Hold a lithium pouch cell on the flat ABS floor of its case, in a toy drone's battery. We build 200,000 a year, by hand, and the cell is never replaced.

Measure from the cell's front end. The cell is 25 mm wide, 42 mm long and weighs 14.8 g. Its first 3 mm is a folded protection board that does not touch the floor. From 35.6 mm back, the middle 20 mm of the floor is a springy latch tongue. The user presses it up: it hinges at 37.6 mm and swings 6.3° toward the cell, which it must not touch.

The case has 8.75 mm of height for a cell 7.5 mm thick, and the pouch needs some of the rest for swelling. A hard landing, stopped within 1 mm from 1 m/s, pulls on the cell with about 7 N. The cell gets warm in use.

Double-sided foam tape holds the pouch without a hard edge against it, and it goes in by hand without curing time.

The thickness comes from the latch. At the cell's rear end, 4.4 mm behind the hinge, the tongue rises 4.4 × tan 6.3° = 0.49 mm. Tape 0.5 mm thick would lift the cell only 0.01 mm clear of that, and leave 0.75 mm above it for swelling. But foam tape varies in thickness by about 10%, and on tape of 0.45 mm the tongue would press 0.04 mm into the pouch. So the tape is 0.6 mm thick: at its thinnest, 0.54 mm, it still clears the tongue by 0.05 mm, and its nominal thickness leaves 0.65 mm for swelling. The margin under the cell is thin, so the tape must not be a softer, more compressible grade.

The piece is 24 x 30.6 mm. It starts 4 mm from the front, behind the protection board, and ends 1 mm before the tongue, so it never sticks to the moving part. Its 734 mm² carry 7 N at 0.01 MPa.

A plain rectangle with 1 mm corners is cut on a steel-rule die.

The model, in build123d:

```python
"""Cell tape. It lies on the case's floor, z = 0; y runs to the rear, and the cell's front end is at y = -1.6."""

import math
from build123d import *

ADD = Mode.ADD
CELL_Y = 19.4
LATCH_ROOT = 34


def tan(degrees):
    return math.tan(math.radians(degrees))


def box(x0, x1, y0, y1, r=0):
    return [(x0, y0, r), (x1, y0, r), (x1, y1, r), (x0, y1, r)]


def winding(points):
    return math.copysign(1, sum(a[0] * b[1] - a[1] * b[0] for a, b in zip(points, [*points[1:], points[0]])))


def inset(points, by):
    """The outline moved inward; the radii of its corners follow."""
    v = [Vector(p[0], p[1]) for p in points]
    turn = winding(points)
    out = []
    for k, p in enumerate(points):
        a, b = (v[k] - v[k - 1]).normalized(), (v[(k + 1) % len(v)] - v[k]).normalized()
        q = v[k] + Vector(-a.Y - b.Y, a.X + b.X) * (turn * by / (1 + a.dot(b)))
        r = max(p[2] - by * turn * math.copysign(1, a.cross(b).Z), 0.2) if len(p) > 2 and p[2] else 0
        out.append((q.X, q.Y, r))
    return out


def outline(points, plane=Plane.XY, at=0):
    """A face through corners (x, y) or (x, y, radius), on a plane."""
    points = list(points)[::int(winding(points))]
    v = [Vector(p[0], p[1]) for p in points]
    corners = []
    for k, p in enumerate(points):
        if len(p) < 3 or not p[2]:
            corners.append((v[k],))
            continue
        a, b = (v[k - 1] - v[k]).normalized(), (v[(k + 1) % len(v)] - v[k]).normalized()
        half = math.radians(a.get_angle(b)) / 2
        reach = p[2] / math.tan(half)
        corners.append((v[k] + a * reach, v[k] + (a + b).normalized() * (p[2] / math.sin(half) - p[2]), v[k] + b * reach))
    edges = []
    for here, then in zip(corners, corners[1:] + corners[:1]):
        if len(here) == 3:
            edges.append(Edge.make_three_point_arc(*here))
        if (then[0] - here[-1]).length > 1e-5:
            edges.append(Edge.make_line(here[-1], then[0]))
    return plane.offset(at) * Face(Wire(edges))


def prism(points, z0, z1, draft=0, mode=ADD, plane=Plane.XY):
    """Extrudes an outline from z0 to z1; it narrows on the way by the draft."""
    if draft:
        loft([outline(points, plane, z0), outline(inset(points, abs(z1 - z0) * tan(draft)), plane, z1)], ruled=True, mode=mode)
    else:
        extrude(outline(points, plane, z0), z1 - z0, dir=plane.z_dir, mode=mode)


CELL_TAPE, TAPE_T = box(-12, 12, CELL_Y - 17, LATCH_ROOT - 1, 1), 0.6

with BuildPart() as tape:
    prism(CELL_TAPE, 0, TAPE_T)

result = tape.part
```
